A heavy slide moves up and down a column and must be pulled against its guides all the time, even while moving. Disc springs pull an M20 stud with 13 kN; your part passes some of that to the back of the column's guide.

Lay x across the guide with the stud at 0. The slide's back face is flat and reaches at least 24 mm to the −x side. The guide's back face, in the same plane, runs from x = 19 to 40, where the column's wall begins. I want about 5 kN there. A glued low-friction strip, 17 × 108 mm and 1.5 mm thick, goes between. Along the guide, a fixed bar ends 60.5 mm from the stud. The other way, the cast-iron slide's back face ends 37 mm from the stud at the two lower shoes and 50 mm at the two upper ones. Oil and coolant are present. Four per machine: 160 a year.

Only part of the stud's pull should reach the guide, so the shoe is a lever. A 9 mm heel at x = −24 to −15 stands on the slide; the strip lies under the toe at 21 to 38. The toe gets 13 × 19.5 / 49 = 5.2 kN, or 2.8 MPa on the strip. The heel takes the other 7.8 kN. At the lower shoes its last 23 mm overhang the slide; the 97 mm that bear carry about 9 MPa, and under 20 MPa at the slide's edge, which is little for cast iron.

Everything beyond the heel is relieved by 1.5 mm, the thickness of the strip, so the shoe lies parallel to both faces. The toe stops 2 mm short of the column's wall. At 120 mm long the shoe ends 0.5 mm from the fixed bar, which keeps it from turning with the stud.

It is 30 mm thick and tapped M20. Beside the thread, 5.2 kN × 29.5 mm bends a 100 × 28.5 mm section by 11 MPa, so it stays stiff. I mill it from continuously cast ductile iron bar.

The part in FreeCAD (millimetres):

```python
"""Clamp shoe. A lever with its heel on the slide and its lined toe behind the column's guide: the stud's springs draw the slide against the guide, with 5 kN a shoe."""

import FreeCAD as App
import Part
from FreeCAD import Vector

COLUMN_HALF = 172
STRAP_BOLTS = 212
SHOE_LENGTH = 120
HEEL = 9
LINER = 1.5

STRAP_SECTION = (-24, STRAP_BOLTS - COLUMN_HALF - 2, 30)

outer, inner, thick = STRAP_SECTION
shoe = Part.makeBox(inner - outer, SHOE_LENGTH, thick, Vector(outer, -SHOE_LENGTH / 2, 0))
shoe = shoe.makeFillet(6, [e for e in shoe.Edges if e.BoundBox.ZLength > thick / 2])
shoe = shoe.cut(Part.makeBox(inner - outer - HEEL, SHOE_LENGTH, LINER, Vector(outer + HEEL, -SHOE_LENGTH / 2, 0)))
shoe = shoe.cut(Part.makeCylinder(20 / 2, thick))

result = shoe
Part.show(result)
```
